Inside the control box of a welding positioner, about 1.6 kg of electrical units need a common, earthed mount that can be wired on the bench. Positions are from the middle of the box floor, x across and z up.

Four M4 standoffs, 10 mm long, are pressed into the back wall at x = ±138, z = 53 and 250, flush with its outside; past the 1.2 mm wall they stand 8.8 mm high inside. A top-hat rail is held by M4 screws at x = ±100, z = 210. A motor driver takes M4 screws at x = 24 and 136, and a power supply takes M3 screws from behind at x = −109.5 and −31.5, all at z = 109. Sockets fill the back wall below z = 41, and regulator nuts begin at z = 304. The box is painted; its earth stud is on the back wall at x = −55, z = 25, and a wire joins it to the power supply's case. The mount goes in through a front opening 296 mm wide. The box stands in a dry workshop; 300 are built a year.

A flat plate is enough, since the standoffs already hold it clear of the wall. It is 290 mm wide, passing the front opening with 3 mm to spare on each side. It reaches from z = 46 to 257, between the sockets and the regulator's nuts.

Galvanised sheet 2 mm thick needs no paint, so the metal cases of the driver and the supply touch bare metal. But that alone would earth the plate only through the supply's case, which may be taken out, and through four screws into a painted box. So the plate has an earth point of its own, a 4.5 mm hole at x = 30, z = 53, below the driver. An M4 x 8 screw holds a ring lug there, with a toothed washer and a nut behind, tightened on the bench. The designer of the box's wiring is asked for a wire from this lug to the box's earth stud, as thick as the supply's earth wire; it is joined to the stud once the plate is in.

All holes come from the laser in one cut. Four of 5 mm take the standoff screws. Four of 5.4 mm take pressed-in M4 nuts for the rail and driver, so these units can be changed from the front without reaching behind. Two of 3.4 mm let the M3 screws enter the supply from behind, before the plate goes in. One of 4.5 mm takes the earth screw. Nuts and screw heads fit in the 8.8 mm space at the back. The corners are rounded to 3 mm.

CAD program (build123d, mm):

```python
"""Chassis plate, drawn lying flat: y is the height over the box floor, and the face at z = 0 looks to the back wall."""

from build123d import *

CLEAR = {3: 3.4, 4: 4.5, 5: 5.5, 6: 6.6, 8: 9, 10: 11}  # ISO 273 medium
CLINCH_HOLE = 5.4
CHASSIS_X, CHASSIS_Z, CHASSIS_T, CHASSIS_SCREWS = 145, (46, 257), 2, [(x, z) for x in (-138, 138) for z in (53, 250)]
DIN_Z = 210
DIN_SCREW_X = 100
EARTH_AT = (30, 53)  # M4 screw for the wire to the box's earth stud
SUPPLY_AT, SUPPLY_HOLES, DRIVER_AT, DRIVER_SLOTS = (-62, 109), (-47.5, 30.5), (80, 109), (-56, 56)


def across(size, middle=0):
    return middle - size / 2, middle + size / 2


def outline(*corners):
    """A sketch through corners (x, y), or (x, y, radius) where they are rounded."""
    area = sum(a[0] * b[1] - a[1] * b[0] for a, b in zip(corners, corners[1:] + corners[:1]))
    with BuildSketch() as s:
        Polygon(*[c[:2] for c in corners][:: 1 if area > 0 else -1], align=None)
        for x, y, r in (c for c in corners if len(c) == 3):
            fillet(s.vertices().sort_by_distance((x, y, 0))[0], r)
    return s.sketch


def rounded(xs, ys, r):
    return outline((xs[0], ys[0], r), (xs[1], ys[0], r), (xs[1], ys[1], r), (xs[0], ys[1], r))


def prism(sketch, plane, low, high, mode=Mode.ADD):
    """Extrudes a sketch on a plane, between two heights over it."""
    extrude(plane.offset(low) * sketch, amount=high - low, dir=plane.z_dir, mode=mode)


DIN_SCREWS = [(x, DIN_Z) for x in (-DIN_SCREW_X, DIN_SCREW_X)]
SUPPLY_SCREWS, DRIVER_SCREWS = ([(x + s, z) for s in holes] for (x, z), holes in ((SUPPLY_AT, SUPPLY_HOLES), (DRIVER_AT, DRIVER_SLOTS)))

with BuildPart() as p:
    prism(rounded(across(2 * CHASSIS_X), CHASSIS_Z, 3), Plane.XY, 0, CHASSIS_T)
    with Locations(*CHASSIS_SCREWS):
        Hole(2.5)
    with Locations(*SUPPLY_SCREWS):
        Hole(CLEAR[3] / 2)
    with Locations(*DIN_SCREWS, *DRIVER_SCREWS):
        Hole(CLINCH_HOLE / 2)
    with Locations(EARTH_AT):
        Hole(CLEAR[4] / 2)

result = p.part
```
